When a robotic mower drives into its dock, a fixed tongue enters the nose and two sprung leaves take the charge from its flanks. This part holds the leaves and guides the tongue. Datum: the mower's centre plane, the line of the two mounting screws, and the ledge they stand on; forward is toward the dock.

- Mounting: two 3.9 mm screws at ±40 mm.
- Tongue: 18.5 mm wide, touched 18 mm below the ledge; it may arrive 15 mm off centre.
- Leaves, 9 × 0.5 mm: flat tabs from 17 to 31 mm off centre, top 3.5 mm above the ledge, 2.9 mm screws from below at ±26 mm, 3 mm forward. Inboard they bend 70° down, 1.5 mm inside radius, and need a stop 4 mm down the leg, to preload them.
- Nothing may reach more than 26 mm forward, where the moving hood passes.
- Outdoors, in view, 15,000 a year.

The part has to centre a tongue and hold two live springs apart, so it is an insulating moulding. ASA stands the sun that reaches it through the nose.

It is a box open below and behind, 116 mm wide, with 2.5 mm walls. Its front is a V, 54 mm wide at the mouth and 20 mm at the slot. A tongue 15 mm off centre still meets a flank and slides in, with about 0.7 mm to spare each side at the end. The front stands 25 mm ahead of the screws, 1 mm inside the limit.

Each leaf screws up against a boss. One screw alone would let it turn, so a block stands 0.2 mm behind the tab's end. A rib 2 mm thick comes down to the leaf's leg and holds it preloaded. The rib's inner face is 11.75 mm from the centre, clear of the tongue's 9.25 mm.

All these features hang from the roof and draw the same way, so the mould needs no slide.

The model, in CadQuery:

```python
"""Contact carrier. Origin on the ground under the mower's drive axle, z up, forward toward -y: the mounting screws' line lies at y = -357, their ledge at z = 159.5."""

import math
import cadquery as cq

DRAFT, CORE_DRAFT = 0.7, 0.55
WALL = 3.5
CLEAR = 4.4
SMALL_PILOT = 2.4
TUB_RIM_Z = 156
CARRIER_SCREW = (40, -357)
LID_FLANGE_Z = TUB_RIM_Z + WALL
CARRIER_Z, CARRIER_SLOT = (134, 174), 20
CARRIER_PLAN = [(CARRIER_SLOT / 2, -371, 0), (27, -382, 3), (58, -382, 4), (58, -349, 3)]  # its V steers the dock's tongue, 18.5 wide, into the slot
CONTACT_SCREW, CONTACT_T, CONTACT_W, CONTACT_BEND_R = (26, -360, 163), 0.5, 9, 1.5
CONTACT_HEEL = 5
CONTACT_TAB = 9
CONTACT_BEND = 70
CONTACT_REST = 4


def symmetric(half):
    """The corners of a whole outline, anticlockwise, from those of its left half."""
    return [*half, *((-p[0], *p[1:]) for p in reversed(half) if p[0])]


def polar(r, angle):
    return r * math.cos(math.radians(angle)), r * math.sin(math.radians(angle))


def slope(angle):
    return math.tan(math.radians(angle))


def outline(corners, grow=0.0, z=0.0):
    """A closed wire round corners (x, y, radius), anticlockwise, grown outward."""
    points, turns = [cq.Vector(c[0], c[1], z) for c in corners], []
    for k, p in enumerate(points):
        u, v = (p - points[k - 1]).normalized(), (points[(k + 1) % len(points)] - p).normalized()
        half, way = math.acos(min(u.dot(v), 1)) / 2, math.copysign(1, u.cross(v).z)
        out = cq.Vector(u.y + v.y, -u.x - v.x, 0).normalized()
        p = p + out * (grow / math.cos(half))
        r = max(corners[k][2] + way * grow, 0.3) if corners[k][2] else 0
        turns.append((p - u * (r * math.tan(half)), p - out * (way * r * (1 / math.cos(half) - 1)), p + v * (r * math.tan(half))))
    edges = []
    for k, turn in enumerate(turns):
        if corners[k][2]:
            edges.append(cq.Edge.makeThreePointArc(*turn))
        edges.append(cq.Edge.makeLine(turn[2], turns[(k + 1) % len(turns)][0]))
    return cq.Wire.assembleEdges(edges)


def slab(corners, z0, z1, grow=0.0, draft=DRAFT):
    """An outline at z0, drawn to z1 and narrowing by the draft."""
    wires = [outline(corners, grow, z0), outline(corners, grow - (z1 - z0) * slope(draft), z1)]
    return cq.Workplane(obj=cq.Solid.makeLoft(wires, True))


def block(at, length, width, z0, z1, draft=DRAFT):
    """A rectangle at z0, drawn up to z1 and narrowing by the draft; a negative draft widens it."""
    shrink = 2 * (z1 - z0) * slope(draft)
    return (
        cq.Workplane("XY", origin=(at[0], at[1], z0))
        .rect(length, width)
        .workplane(offset=z1 - z0)
        .rect(length - shrink, width - shrink)
        .loft(ruled=True)
    )


def peg(at, d, z0, z1, draft=DRAFT):
    """A round boss or core pin, d across at z0 and narrowing toward z1; a negative draft widens it."""
    length = z1 - z0
    return cq.Workplane(obj=cq.Solid.makeCone(d / 2, d / 2 - length * slope(draft), length, cq.Vector(at[0], at[1], z0)))


def hole(at, d, z0, z1):
    return cq.Workplane("XY", origin=(at[0], at[1], z0)).circle(d / 2).extrude(z1 - z0)


def bore(at, d, z0, z1):
    """A cored hole, d across at its mouth z0."""
    return peg(at, d, z0, z1, CORE_DRAFT)


low, top = CARRIER_Z
r, (run, fall) = CONTACT_BEND_R + CONTACT_T, polar(1, CONTACT_BEND)
x, y, z = CONTACT_SCREW
rest_x, rest_z = x - CONTACT_TAB - r * fall - CONTACT_REST * run, z - r * (1 - run) - CONTACT_REST * fall

carrier = (
    slab(symmetric(CARRIER_PLAN), low, top)
    .cut(slab(symmetric(CARRIER_PLAN), low, top - 2.5, -2.5))
    .cut(block((0, -351), 140, 30, low, top - 2.5))
    .cut(block((0, -373), CARRIER_SLOT, 14, low, top - 7))
)

bosses = (
    peg(CARRIER_SCREW, 13.4, LID_FLANGE_Z, top - 1, -DRAFT)
    .union(peg(CONTACT_SCREW, 6.5, z, top - 1, -DRAFT))
    .union(block((x + CONTACT_HEEL + 1.7, y), 3, 10, z - 1.5, top - 1, -DRAFT))  # keep the contacts from turning
    .union(block((rest_x - 1, y), 2, CONTACT_W, rest_z, top - 1, -DRAFT))
)
carrier = carrier.union(bosses).union(bosses.mirror("YZ"))

for tool in (
    peg(CARRIER_SCREW, 9, LID_FLANGE_Z + 2.5, top + 1, -DRAFT),
    hole(CARRIER_SCREW, CLEAR, LID_FLANGE_Z, top),
    bore(CONTACT_SCREW, SMALL_PILOT, z, top - 1.2),
):
    carrier = carrier.cut(tool).cut(tool.mirror("YZ"))

result = carrier
```
